On the deck of an outdoor robot sit two hand switches, an emergency stop and a battery isolator. Both are made for thin panels, but the deck is 10 mm aluminium. Design the piece that carries one switch over its opening.

- The deck's opening is 32 mm across. Take its centre as the datum.
- The switch is a 22 mm type on the same centre. It needs the standard 22.5 mm panel hole and a panel of 1 to 6 mm.
- Hatch covers leave a strip of bare deck from 28 mm behind the centre to 27 mm ahead of it.
- To one side, a cable gland begins 48 mm away.
- A hand may hit the switch with 200 N.
- The joint to the deck must keep rain out.
- 80 a year.

The switch wants a thin panel and the deck is thick, so a flat 4 mm plate bridges the 32 mm opening and carries the 22.5 mm hole.

It measures 60 × 44 mm. Across the strip, 44 mm covers the opening by 6 mm on each side and still leaves at least 5 mm of bare deck for a sealing weld all round. The other way there is more room, so the overlap grows to 14 mm, and the plate's end stays 18 mm from the gland.

A 200 N blow lands on a ring of plate only about 5 mm wide between the switch's hole and the edge of the opening, so 4 mm is ample. Aluminium 5052 welds well to the deck. The outline, with 6 mm corners that hands won't catch on, and the hole are one laser cut.

The model, in FreeCAD:

```python
"""Switch plate."""

import FreeCAD as App
import Part
from FreeCAD import Vector

COVER_T = 4


def panel(width, length, thickness, r):
    """A plate centred on the origin, standing on XY, with its upright edges rounded."""
    box = Part.makeBox(width, length, thickness, Vector(-width / 2, -length / 2, 0))
    upright = [e for e in box.Edges if e.BoundBox.ZLength > thickness / 2]
    return box.makeFillet(r, upright)


def make_switch_plate():
    # the deck is too thick for a panel switch
    plate = panel(60, 44, COVER_T, 6)
    hole = Part.makeCylinder(22.5 / 2, COVER_T)  # IEC 60947-5-1 panel hole
    return plate.cut(hole)


result = make_switch_plate()
Part.show(result)
```
